The fixed foot of a robot arm holds the reducer on which the whole arm turns. Datum: centre of the underside, z up, x forward.

- Below: a frame with an 810 mm bore; eight M24 on a 936 mm circle, 45° and 60° from the x axis in each quadrant, and two 20 mm pins at (0, ±468).
- Reducer: its 410 mm flange rests at z = 144 on sixteen M16 on 378 mm. Its 350 mm case reaches 35 mm lower. It needs an oil sump with a drain.
- Above: the turning column, from z = 292 at the rim.
- End stop in front: an arc-shaped slider, 35.6 mm wide on radius 460, slides ±14.5° at z = 234 and pushes against 130 mm crush tubes at ±28°. A dog under the column, 28 mm wide on the same radius, drives it; the dog's underside passes at z = 270.
- Behind: a connector box on four M8, 424 × 110 mm apart, at x = −440, z = 100. Cables pass through.
- A 40 mm harness rolls round the reducer, out to radius 380. Its clamp stands on the floor at radius 360, 140° from the x axis, on two M6 52 mm apart. Its earth wire ends on an M6 at radius 350, 196°.
- Zero mark: with the arm straight ahead, the pin of the column's gauge drops into a notch at radius 497, −22°, z = 288.
- Crash loads: 35 kNm tilt, and 54 kN on the stop.
- 1,500 a year.

Tilting moment enters at a 378 mm circle and leaves at 936 mm. A cone and the 20 mm floor round it join the reducer's pedestal to the bolted flange and carry the moment there. The outer wall can then be 10 mm thin. Between cone and wall lies the ring-shaped room for the harness, with four drain holes in its floor.

Cored shapes like these call for sand casting, and the 54 kN blow of the stop for ductile rather than grey iron. The wall leans in from radius 432 to 425, which gives draft.

A closed floor, 10 mm thick, under the pedestal makes the sump, with a tapped drain at its centre. In front the wall bulges to radius 488 round the stop's channel, which spans ±37° and has a milled floor. At the rear a flat pad with a 398 × 140 mm window takes the box. The underside, the reducer's seat and the stop's ways are machined.

The four drain holes lie at 75°, 165°, 255° and 345°. Turned 30° further, one would lie at 195° and cut almost 4 mm into the boss of the earth screw at 196°. The flange's upper side stays as cast, and the heads of the M24 would bear on raw skin; so each has a spot face, 44 mm wide for the 41.6 mm across the head's corners, and 1.5 mm deep.

CAD program (build123d, mm):

```python
"""Base."""

import math
from typing import NamedTuple
from build123d import *

FRONT, BACK, LEFT, RIGHT, UP, DOWN = (1, 0, 0), (-1, 0, 0), (0, 1, 0), (0, -1, 0), (0, 0, 1), (0, 0, -1)
PITCH = {3: 0.5, 4: 0.7, 5: 0.8, 6: 1, 8: 1.25, 10: 1.5, 12: 1.75, 16: 2, 20: 2.5, 24: 3}  # ISO 261 coarse
FINE = {10: 1, 12: 1.5, 16: 1.5, 20: 1.5, 27: 2}  # ISO 261 fine, for ports (ISO 9974), plugs and gauges
LEAD_IN = 0.8  # chamfer at seats and shaft ends


def facing(way, x=0, y=0, z=0, turn=0):
    """The plane through a point that looks the given way, turned about its normal."""
    across = Vector(LEFT if way[0] else FRONT).rotate(Axis((0, 0, 0), way), turn)
    return Plane((x, y, z), across, way)


def polar(radius, angle):
    return radius * math.cos(math.radians(angle)), radius * math.sin(math.radians(angle))


def bolt_circle(d, count, start=0):
    return [polar(d / 2, start + 360 * k / count) for k in range(count)]


def corners(width, height, x=0, y=0):
    return [(x + i * width / 2, y + j * height / 2) for i, j in ((1, 1), (-1, 1), (-1, -1), (1, -1))]


class Holes(NamedTuple):
    """A pattern of equal holes. kind: drill, tap, ream or flat (a spot face); counterbore: diameter, depth; pitch: of a fine thread."""
    face: Plane
    spots: list
    d: float
    depth: float
    kind: str = "drill"
    counterbore: tuple = (0, 0)
    pitch: float = 0


class Seat(NamedTuple):
    """A stepped bore: (diameter, depth) from the mouth inward. The diameters in fits have a lead-in."""
    face: Plane
    steps: list
    fits: tuple = ()


class Reducer(NamedTuple):
    """A cycloidal reducer with its own main bearings; z runs inward from the carrier's face."""
    length: float
    carrier_d: float
    carrier_spots: list
    carrier_screw: int
    case_d: float
    case_z: tuple
    flange_d: float
    flange_z: tuple
    case_spots: list
    case_screw: int


def ports(face, spots, d, depth):
    return Holes(face, spots, d, depth, "tap", pitch=FINE[d])


def radial(axis, radius, angle, height):
    """The plane that looks away from the normal of the plane axis."""
    return Plane(axis.location * Rot(0, 0, angle) * facing(FRONT, radius, 0, height).location)


SHOULDER_X, SHOULDER_Z = 350, 750
LINK_L = 1250
ARM_L = 1100
HAND_L = 230
PAIRED = [60 * k + side for k in range(6) for side in (-6, 6)]
BIG_REDUCER = Reducer(170, 305, [polar(135, a) for a in PAIRED], 16, 350, (20, 165), 410, (90, 130), bolt_circle(378, 16, 11.25), 16)
CASE_SEAT_D = BIG_REDUCER.case_d + 0.14  # milled; it is the carrier, not the case, that centres the pinion of A1 and A2
FRAME_BORE_R = 405
BASE_R, BASE_FLANGE_T, BASE_H, BASE_WALL_R, BASE_WALL = 500, 26, 288, (432, 425), 10
BASE_FLOOR_Z = (2, 22)
CONE_TOP, CONE_R, CONE_UNDER_R = 130, 325, (328, 236)  # a cone leads the tilting moment from the pedestal to the flange
PAD_X, PAD_W, PAD_H, PAD_RIM = -440, 450, 200, 26
CARRIER_Z = 274  # face of the A1 carrier
PEDESTAL_R, PEDESTAL_Z, SUMP_Z = 212, CARRIER_Z - BIG_REDUCER.flange_z[1], (88, 98)
BASE_BOLTS = [spot for angle in (45, 60) for spot in corners(*polar(936, angle))]  # clear of the stop's housing
BASE_DOWELS = bolt_circle(936, 2, 90)
LOCATING_PIN = (20, 25)
BASE_HOLES = Holes(facing(DOWN), BASE_BOLTS, 25, BASE_FLANGE_T + 1)
BASE_SPOT_FACES = Holes(facing(UP, z=BASE_FLANGE_T), BASE_BOLTS, 44, 1.5, "flat")  # the cast skin is cut away under the bolts' heads
BASE_DOWEL_HOLES = Holes(facing(DOWN), BASE_DOWELS, LOCATING_PIN[0], BASE_FLANGE_T + 1, "ream")
JACK_TAPS = Holes(facing(UP, z=BASE_FLANGE_T), corners(320, 880), 10, BASE_FLANGE_T + 7, "tap")
BASE_SEAT = Seat(facing(UP, z=PEDESTAL_Z), [(CASE_SEAT_D, 40)], (CASE_SEAT_D,))
BASE_CASE_TAPS = Holes(BASE_SEAT.face, BIG_REDUCER.case_spots, 16, 29, "tap")
BOX_TAPS = Holes(facing(BACK, PAD_X, 0, PAD_H / 2), corners(PAD_W - PAD_RIM, 110), 8, 18, "tap")
BOND_TAP = Holes(facing(BACK, PAD_X, 0, PAD_H / 2, turn=180), [((PAD_RIM - PAD_W) / 2, 0)], 8, 18, "tap")  # for the panel's earth strap
WALL_TAPS = [Holes(radial(Plane.XY, 429, angle, 213), [(0, 0)], 8, 15, "tap") for angle in (144, 150)]  # for accessories, shut by screws
BASE_DRAINS = Holes(facing(DOWN, z=BASE_FLOOR_Z[0]), bolt_circle(730, 4, 15), 20, BASE_FLOOR_Z[1])  # mirrored by this plane: at 75, 165, 255 and 345 degrees, clear of the earth screw's boss
DRAIN_TAP = ports(facing(DOWN, z=SUMP_Z[0]), [(0, 0)], 16, 15)
STOP_R = 460
STOP_W = 36
STOP_Z = 234
DOG_Z = 268
STOP_HOUSING = 40
STOP_CHANNEL = 37
CRUSH_R = 457.8
CRUSH_ANGLE = 28.1
CRUSH_TAPS = Holes(facing(UP, z=STOP_Z), [polar(CRUSH_R, side * CRUSH_ANGLE) for side in (1, -1)], 6, 11, "tap")
STOP_CORNER_R, STOP_WAYS = 11, [(STOP_HOUSING + 2, DOG_Z), (STOP_CHANNEL, STOP_Z)]  # milled for the dog and for the slider: half angle, floor
PLATE_Z = 320
PLATE_T = 14
A2_AXIS = facing(RIGHT, SHOULDER_X, 0, SHOULDER_Z)
A2_LUG_Y = -150
A2_LUG_ANGLE = 109
ELBOW_Y = -205
ELBOW_WALL = 22
ARM_FRONT = 590
ARM_DISC_R = 236
A3_AXIS = facing(RIGHT)
HOUSING_NOSE_R = 138
HEAD_NOSE_R = 112
FLANGE_NECK_D = 196
CLAMP = (30, 70, 48)
CLAMP_SCREWS = [(0, -26), (0, 26)]
CLAMP_TAPS = [Holes(face, CLAMP_SCREWS, 6, 20, "tap") for face in (
    facing(UP, *polar(360, 140), BASE_FLOOR_Z[1] + 8, turn=50), facing(DOWN, *polar(300, 150), PLATE_Z - PLATE_T, turn=-205),
    facing(UP, -165, -345, PLATE_Z, turn=-28), facing(UP, 195, -385, PLATE_Z, turn=-15),
    facing(UP, 425, -10, 216, turn=125), facing(LEFT, -165, 116, 112, turn=165))]
EARTH_BOSS = (20, 14)
EARTH_TAPS = [Holes(face, [(0, 0)], 6, 12, "tap") for face in (
    facing(UP, *polar(350, 196), BASE_FLOOR_Z[1] + 10), facing(UP, -190, -45, PLATE_Z + 8), facing(UP, 20, -300, PLATE_Z + 8),
    facing(RIGHT, -60, -225, -60), facing(RIGHT, LINK_L + 60, ELBOW_Y - ELBOW_WALL),
    facing(LEFT, -90, 112, 225), facing(UP, 215, 0, 299), facing(UP, 20, -146, 142))]
GAUGE_EAR = 26
GAUGE_EAR_T = 12
A1_MARK, A2_MARK_R, A3_MARK, A3_MARK_Y, A4_MARK_X, A5_MARK_R, A6_MARK, A6_MARK_X = (497, -22), 251, 148, -136, -434, 160, 325, 193
NOTCHES = [Holes(face, [(0, 0)], 5, 0.5) for face in (
    facing(UP, *polar(*A1_MARK), BASE_H, turn=A1_MARK[1]),
    Plane(A2_AXIS.location * Pos(*polar(A2_MARK_R, -A2_LUG_ANGLE), -A2_LUG_Y)),
    radial(A3_AXIS, ARM_DISC_R, A3_MARK + 90, -A3_MARK_Y),
    radial(Plane.XY, HOUSING_NOSE_R, -90, ARM_L + A4_MARK_X - ARM_FRONT),
    facing(LEFT, A5_MARK_R, HEAD_NOSE_R),
    radial(Plane.XY, FLANGE_NECK_D / 2, A6_MARK + 90, A6_MARK_X - HAND_L))]


def outline(points):
    """A face through corners (u, v) or (u, v, radius)."""
    face = Face(Wire.make_polygon([p[:2] for p in points]))
    for u, v, radius in (p for p in points if len(p) > 2):
        face = face.fillet_2d(radius, [face.vertices().sort_by_distance((u, v, 0))[0]])
    return face if face.normal_at().Z > 0 else -face


def turned(profile, at=Plane.XY):
    """A profile of (radius, height) revolved about the normal of a plane."""
    return at * Solid.revolve(Plane.XZ * outline(profile), 360, Axis.Z)


def rod(d, start, end, at=Plane.XY):
    return Solid.make_cylinder(d / 2, end - start, at.offset(start))


def sector(r0, r1, z0, z1, half_angle):
    """Part of a ring about Z, to both sides of +X."""
    return Solid.revolve(Plane.XZ * outline([(r0, z0), (r1, z0), (r1, z1), (r0, z1)]), 2 * half_angle, Axis.Z).rotate(Axis.Z, -half_angle)


def pilot(holes):
    """Diameter and depth of the drill that goes first."""
    if holes.kind == "tap":
        pitch = holes.pitch or PITCH[holes.d]
        return round(holes.d - pitch, 1), holes.depth + 2 * pitch
    if holes.kind == "ream":
        return holes.d - (0.5 if holes.d > 13 else 0.2), holes.depth + 1
    return holes.d, holes.depth


def drilled(*patterns):
    """The metal that patterns of holes take away."""
    cutters = []
    for holes in patterns:
        steps = [step for step in dict.fromkeys([holes.counterbore, (holes.d, holes.depth), pilot(holes)]) if step[0]]
        profile, top = [(0, 1)], 1
        for d, depth in steps:
            profile += [(d / 2, top), (d / 2, -depth)]
            top = -depth
        hole = turned([*profile, (0, top - 0.3 * steps[-1][0])])
        cutters += [holes.face.location * Pos(spot) * hole for spot in holes.spots]
    return cutters


def bored(*seats, stock=0):
    """The metal that stepped bores take away; with stock, what is cored for them."""
    cutters = []
    for seat in seats:
        profile, top = [], stock
        for d, depth in seat.steps:
            r, lead = d / 2 - stock, LEAD_IN * (d in seat.fits and not stock)
            profile += [*dict.fromkeys([(r + lead, top), (r, top - lead)]), (r, stock - depth)]
            top = stock - depth
        cutters.append(turned([(0, stock), *profile, (0, top)], seat.face))
    return cutters


def beyond(plane, size=2000):
    """All that lies before a plane."""
    return Solid.make_box(size, size, size, plane.shift_origin(plane.from_local_coords((-size / 2, -size / 2))))


def bosses(holes, d, length):
    """Round pads behind a pattern of holes."""
    return [holes.face.location * Pos(spot) * rod(d, -length, 0) for spot in holes.spots]


def gauge_ear(taps, length, angle):
    """The ear that carries a zero gauge or, as here, the notch for its pin. It runs so far, and at that angle in the gauge's face, to its root."""
    r = GAUGE_EAR / 2
    return taps.face.location * Rot(0, 0, angle) * Solid.extrude(outline([(-r, -r, 10), (length, -r), (length, r), (-r, r, 10)]), (0, 0, -GAUGE_EAR_T))


def stop_way(half_angle, less=0, corner_r=STOP_CORNER_R):
    """An arc-shaped slot of the A1 stop, narrower by less on each side."""
    face = sector(STOP_R - STOP_W / 2 + less, STOP_R + STOP_W / 2 - less, -1, 0, half_angle).faces().sort_by(Axis.Z)[-1]
    return face.fillet_2d(corner_r, face.vertices())


stock = 0

(low_r, top_r), (under, floor) = BASE_WALL_R, BASE_FLOOR_Z
sump_r, housing_r = BIG_REDUCER.case_d / 2 - 10, STOP_R + STOP_W / 2 + 10
with BuildPart() as base:
    add(turned([(0, under), (FRAME_BORE_R - 8, under), (FRAME_BORE_R, 0), *([(FRAME_BORE_R, -stock)] if stock else []), (BASE_R, -stock), (BASE_R, BASE_FLANGE_T, 6),
                (low_r, BASE_FLANGE_T, 10), (top_r, BASE_H), (0, BASE_H)]))
    add(beyond(BOX_TAPS.face), mode=Mode.SUBTRACT)
    with BuildSketch(BOX_TAPS.face):
        with Locations((0, -under / 2)):
            RectangleRounded(PAD_W, PAD_H - under, 12)
    extrude(amount=-100)
    housing = outline([(top_r - 5, STOP_Z - 50), (housing_r, STOP_Z - 10, 10), (housing_r, BASE_H), (top_r - 5, BASE_H)])
    revolve(Rot(0, 0, -STOP_HOUSING) * (Plane.XZ * housing), Axis.Z, 2 * STOP_HOUSING)
    add([gauge_ear(NOTCHES[0], 14, 180), *(boss for taps in WALL_TAPS for boss in bosses(taps, 20, 6))])
    for half_angle, z in STOP_WAYS:
        extrude(Pos(0, 0, z + stock) * stop_way(half_angle - math.degrees(stock / STOP_R), stock), BASE_H - z, mode=Mode.SUBTRACT)
    # The ring-shaped room of the harness, the oil sump and the hollow under it
    add(turned([(0, SUMP_Z[1]), (sump_r, SUMP_Z[1], 4), (sump_r, PEDESTAL_Z + stock), (PEDESTAL_R, PEDESTAL_Z + stock), (PEDESTAL_R, CONE_TOP, 12),
                (CONE_R, floor, 40), (low_r - BASE_WALL, floor, 36), (top_r - BASE_WALL, BASE_H), (0, BASE_H)]), mode=Mode.SUBTRACT)
    add(turned([(0, 0), (CONE_UNDER_R[0], 0), (CONE_UNDER_R[1], SUMP_Z[0], 20), (0, SUMP_Z[0])]), mode=Mode.SUBTRACT)
    with BuildSketch(BOX_TAPS.face):
        RectangleRounded(PAD_W - 2 * PAD_RIM, PAD_H - 2 * PAD_RIM - 8, 30)
    extrude(amount=-110, mode=Mode.SUBTRACT)
    with BuildSketch(CLAMP_TAPS[0].face):
        RectangleRounded(CLAMP[0] + 8, CLAMP[1] + 8, 8)
    extrude(amount=-12)
    add(bosses(EARTH_TAPS[0], *EARTH_BOSS))
    add(bored(BASE_SEAT, stock=stock), mode=Mode.SUBTRACT)
    if not stock:
        add(drilled(BASE_HOLES, BASE_DOWEL_HOLES, JACK_TAPS, BASE_CASE_TAPS, BOX_TAPS, BOND_TAP, DRAIN_TAP, BASE_DRAINS, CRUSH_TAPS, *WALL_TAPS,
                    CLAMP_TAPS[0], EARTH_TAPS[0], NOTCHES[0]), mode=Mode.SUBTRACT)
        add(bosses(BASE_SPOT_FACES, BASE_SPOT_FACES.d, BASE_SPOT_FACES.depth), mode=Mode.SUBTRACT)

result = base.part
```
